Inside the left wing of a drone, a small servo that moves the elevon has to be held and stay reachable through a 48 x 45 window in the lower skin, corners 4. Take u along the hinge line, v aft and z up from the seam plane: the window's centre is at u 113, v -62, and the skins' inner faces there are about 19 apart.

The servo body is 18 x 23.5 x 8, centred at u 113, v -61.75, z 1. Its two lugs, 1.5 thick, have holes at u 112, v -46.5 and -77. At stall it gives 0.5 N m. Its horn, 14 long, hangs down through the window and drives the elevon's rod, which runs aft at u 129. A 0.8 mm cover closes the window flush, but for a blister over the horn, with screws at (92.5, -43) and (133.5, -81). A mated plug and socket, 10 x 4 and 28 long, must also be held, lying along v with its middle at u 97, v -66, z 3, and with the loom arriving from ahead. Expect vibration and some rain; plan for 100 a year.

The cut-out weakens the skin, so the frame is first of all a 0.8 mm wall round the window, reaching from skin to skin. A flange bonds 4 mm out onto the lower skin, and a 2 mm ledge inside the opening supports the cover.

Two posts grow down from the upper skin to the servo's lugs. The holes are 30.5 apart, so a 0.5 N m stall puts about 16 N along each screw, and the elevon rod's 36 N some 27 N across it, which a 2.2 tapping screw in a 1.7 hole can hold. Two round bosses in opposite corners take the cover's screws.

For the plug there is a clip: two thin arms with 0.35 barbs and a stop between them. The socket pushes in from below and needs no tool. A gap in the front wall is large enough for the loom's socket to pass. The clip alone doesn't hold the pair along v: vibration could walk it ahead and out through that gap, 11 x 5.4 and in line with it. So once the pair is pushed in, a 5 mm dab of neutral-cure silicone joins the socket to the arm away from the servo, and cures overnight before the drone flies. The pair weighs about 1 g, so shaking at 20 times gravity pulls 0.2 N along v; 5 mm² of silicone holds 1 N even at a poor 0.2 MPa. The dab peels off when the plug has to come out, and a fresh one goes on afterwards.

Walls that follow two curved skins, with posts and a snap clip in one piece, call for nylon powder printing.

CAD program (build123d, mm):

```python
"""Port servo frame."""

import math
from functools import cache
from build123d import *

SPAN = 1402
SKIN = 0.45
SEAM = 0.15  # bond line between upper and lower skins, in the chord plane
GLUE = 0.15  # bond line between skin and frame
HEEL = 0.7  # height of a trailing edge as trimmed
THINNING = {7: 0.7, 8: 0.5, 9: 0.7}  # the skin's share of its thickness at the corners of that edge
ROOT = 247  # seam between body and wing
SPAR_SWEEP = 29  # spar, ribs, tip crease and elevon ends are square to one another
HINGE_AT = (251, 133)
HINGE_SWEEP = 19.2
WING = [
    (ROOT + 0.2, -88, 0, 218.6, 4.2, 4.4, 0, (66, 80, 17, 0.5, 0.35), (66, 80, 12, 0.5, 0.35)),
    (679.5, 195, SPAR_SWEEP, 82.5, 2.4, 2.4, 0, (26, 32, 6.7, 0.5, 0.35), (26, 32, 4.7, 0.5, 0.35)),
    (681.2, 196.1, SPAR_SWEEP, 103, 2.4, 22.9, 0, (26, 32, 6.6, 0.5, 0.35), (26, 32, 4.6, 0.5, 0.35)),
    (SPAN / 2, 251, SPAR_SWEEP, 7, 1.2, 1.5, 0, (2.5, 3.5, 1.5, 0.5, 0.35), (2.5, 3.5, 1.5, 0.5, 0.35)),
]
WEB = 0.8
LAP = 7  # each skin laps the root rib by this
DRIVE_V = -56
DRIVE_Z = 1
WING_SERVO = (18, 23.5, 8)
WING_SERVO_AXIS = 6
LUG_U, LUG_OUT, LUG_T = 112, 3.5, 1.5
WINDOW, WINDOW_AT, WINDOW_R, LEDGE = (48, 45), (113, -62), 4, 2
COVER_SCREWS = ((92.5, -43), (133.5, -81))
WING_PLUG, WING_PLUG_AT = (10, 4, 14), (97, -66, 3)  # a servo plug of 2.54 pitch; its socket's mouth
CLIP_L, CLIP_ROOF, CLIP_BARB = 8, 7.5, 0.35  # the clip that the mated pair is pushed into


def heading(angle):
    return Vector(math.cos(math.radians(angle)), math.sin(math.radians(angle)))


def poles(station, side):
    """The ten control points of one side of an aerofoil: nose curve, crest, tail curve, bevel and the trimmed edge."""
    x, y, skew, chord, edge, bevel, _, upper, lower = station
    knee, back, high, rise, run = upper if side > 0 else lower
    rest = chord - bevel - back
    outline = [(0, 0), (0, rise * high), (run * knee, high), (knee, high), (back, high), (back + 0.35 * rest, high),
               (back + 0.65 * rest, (high + edge) / 2), (chord - bevel, edge), (chord, min(edge / 2, HEEL)), (chord, 0)]
    return [Vector(x, y, z) + heading(90 + skew) * along for along, z in outline]


def inset(rows, wall):
    """The rows moved in, each in its own plane, so that the surface through them lies a wall further in."""
    moved = []
    for k, row in enumerate(rows):
        across, new = (row[-1] - row[0]).cross(Vector(0, 0, 1)).normalized(), []
        for i, p in enumerate(row):
            sides = [(b - a).cross(across).normalized() for a, b in ((row[max(i - 1, 0)], p), (p, row[min(i + 1, 9)])) if a != b]
            inward = sum(sides, Vector()).normalized()
            steps = [rows[j][i] - p for j in (k - 1, k + 1) if 0 <= j < len(rows)]
            slant = sum(min(math.hypot(1, s.dot(inward) / s.dot(across)), 2) for s in steps) / len(steps)
            new.append(p + inward * wall * slant / inward.dot(sides[0]) * THINNING.get(i, 1))
        moved.append(new)
    return moved


def toward(row, other, distance):
    """The row carried along the surface toward another, into a plane that far from its own."""
    across = (row[-1] - row[0]).cross(Vector(0, 0, 1)).normalized()
    return [p + (q - p) * (distance / abs((q - p).dot(across))) for p, q in zip(row, other)]


def panels(stations, side, wall=0, past=(0, 0)):
    """The surface as panels: two rows where it is ruled, three where a crease is blended. past lengthens its ends."""
    given = [poles(s, side) for s in stations]
    rows, groups = [given[0]], []
    for k in range(1, len(given)):
        blend, last = stations[k][6], len(rows) - 1
        groups.append([last, last + 1])
        if blend:
            rows += [toward(given[k], given[k - 1], blend), given[k], toward(given[k], given[k + 1], blend)]
            groups.append([last + 1, last + 2, last + 3])
        else:
            rows.append(given[k])
    rows = inset(rows, wall) if wall else rows
    rows[0], rows[-1] = toward(rows[0], rows[1], -past[0]), toward(rows[-1], rows[-2], -past[1])
    for a, b, c in (g for g in groups if len(g) == 3):
        rows[b] = [(p + 2 * q + r) / 4 for p, q, r in zip(rows[a], rows[b], rows[c])]
    return [[rows[k] for k in group] for group in groups]


def curves(p):
    return [Edge.make_bezier(*p[:4]), Edge.make_line(p[3], p[4]), Edge.make_bezier(*p[4:8])]


def lofted(sections):
    """One solid through groups of closed sections."""
    faces = [f for group in sections for f in Shell.make_loft(group, ruled=len(group) == 2).faces()]
    return Solid(Shell([Face(sections[0][0]), *faces, Face(sections[-1][-1])])).fix()


def whole_body(stations, wall, past=(0, 0)):
    """Both sides together, a wall inside the skins' outer faces."""
    def section(upper, lower):
        nose = Vector(upper[0].X, upper[0].Y)
        above = [nose] + [p + Vector(0, 0, SEAM / 2) for p in upper[1:]]
        below = [nose] + [Vector(p.X, p.Y, -p.Z - SEAM / 2) for p in lower[1:]]
        return Wire([*curves(above), Edge.make_line(above[7], below[7]), *curves(below)])
    sides = zip(panels(stations, 1, wall, past), panels(stations, -1, wall, past))
    return lofted([[section(*rows) for rows in zip(*groups)] for groups in sides])


HINGE = Location((*HINGE_AT, 0), (0, 0, HINGE_SWEEP))  # x along the port hinge line


@cache
def wing_core(deeper=0):
    """The room for the frame inside the port wing skins; a negative depth lies outside them."""
    return whole_body(WING[:2], SKIN + GLUE + deeper, (LAP + 3, 0))


WING_SERVO_MID = DRIVE_V + WING_SERVO_AXIS - WING_SERVO[1] / 2
LUGS = [(LUG_U, WING_SERVO_MID + side * (WING_SERVO[1] / 2 + LUG_OUT)) for side in (1, -1)]


def window_prism(grow):
    with BuildPart() as prism:
        with BuildSketch():
            with Locations(WINDOW_AT):
                RectangleRounded(WINDOW[0] + 2 * grow, WINDOW[1] + 2 * grow, WINDOW_R + grow)
        extrude(amount=30, both=True)
    return prism.part


def core_at_hinge(deeper):
    return HINGE.inverse() * wing_core(deeper)


@cache
def make_port_servo_frame():
    """A wall from skin to skin round the window, with a ledge for the cover, two posts for the servo, and a clip for its plug and socket."""
    with BuildPart() as frame:
        add(core_at_hinge(0) & window_prism(4))
        add(core_at_hinge(WEB), mode=Mode.SUBTRACT)
        split(bisect_by=Plane.XY, keep=Keep.BOTTOM)
        add(window_prism(-LEDGE), mode=Mode.SUBTRACT)
        with BuildSketch(Plane.XY.offset(-20)) as wall:
            with Locations(WINDOW_AT):
                RectangleRounded(WINDOW[0] + 2 * WEB, WINDOW[1] + 2 * WEB, WINDOW_R + WEB)
                RectangleRounded(*WINDOW, WINDOW_R, mode=Mode.SUBTRACT)
            with Locations(*COVER_SCREWS):
                Circle(3.6)
        add(extrude(wall.sketch, amount=40, mode=Mode.PRIVATE) & core_at_hinge(0))
        with BuildSketch(Plane.XY.offset(DRIVE_Z + LUG_T / 2)) as posts:
            for (u, v), way in zip(LUGS, (Align.MIN, Align.MAX)):
                with Locations((u, v + (-2.9 if way == Align.MIN else 2.9))):
                    Rectangle(6, 12, align=(Align.CENTER, way))
            with Locations(WINDOW_AT):
                Rectangle(WINDOW[0], WINDOW[1] + WEB, mode=Mode.INTERSECT)
        add(extrude(posts.sketch, amount=20, mode=Mode.PRIVATE) & core_at_hinge(0))
        with Locations(*LUGS, *COVER_SCREWS):
            Cylinder(0.85, 40, mode=Mode.SUBTRACT)
        u, v, z = WING_PLUG_AT
        side, below = WING_PLUG[0] / 2 + 0.05, -WING_PLUG[1] / 2
        across = Plane((u, v - (WING_PLUG[2] - CLIP_L) / 2, z), (1, 0, 0), (0, -1, 0))
        with BuildSketch(across) as clip:  # two barbed arms and a stop hang from a pad on the upper skin; a dab of silicone holds the socket along v
            Polygon((0, 20), (0, 0.05 - below), (WEB / 2, 0.05 - below), (WEB / 2, CLIP_ROOF), (side, CLIP_ROOF), (side, below), (side - 0.05 - CLIP_BARB, below - 0.2),
                    (side - 0.05 - CLIP_BARB, below - 0.5), (side + 0.1, below - 1.5), (side + WEB, below - 1.5), (side + WEB, 20), align=None)
            mirror(about=Plane.YZ)
            with Locations((0, CLIP_ROOF)):
                Rectangle(u - WINDOW_AT[0] + (WINDOW[0] + WEB) / 2, 20, align=(Align.MAX, Align.MIN))
        add(extrude(clip.sketch, amount=CLIP_L, dir=across.z_dir, mode=Mode.PRIVATE) & core_at_hinge(0))
        with Locations((u, WINDOW_AT[1] - WINDOW[1] / 2, z)):  # the loom's way in, which passes its socket
            Box(WING_PLUG[0] + 1, 6, WING_PLUG[1] + 1.4, mode=Mode.SUBTRACT)
    return frame.part


result = make_port_servo_frame()
```
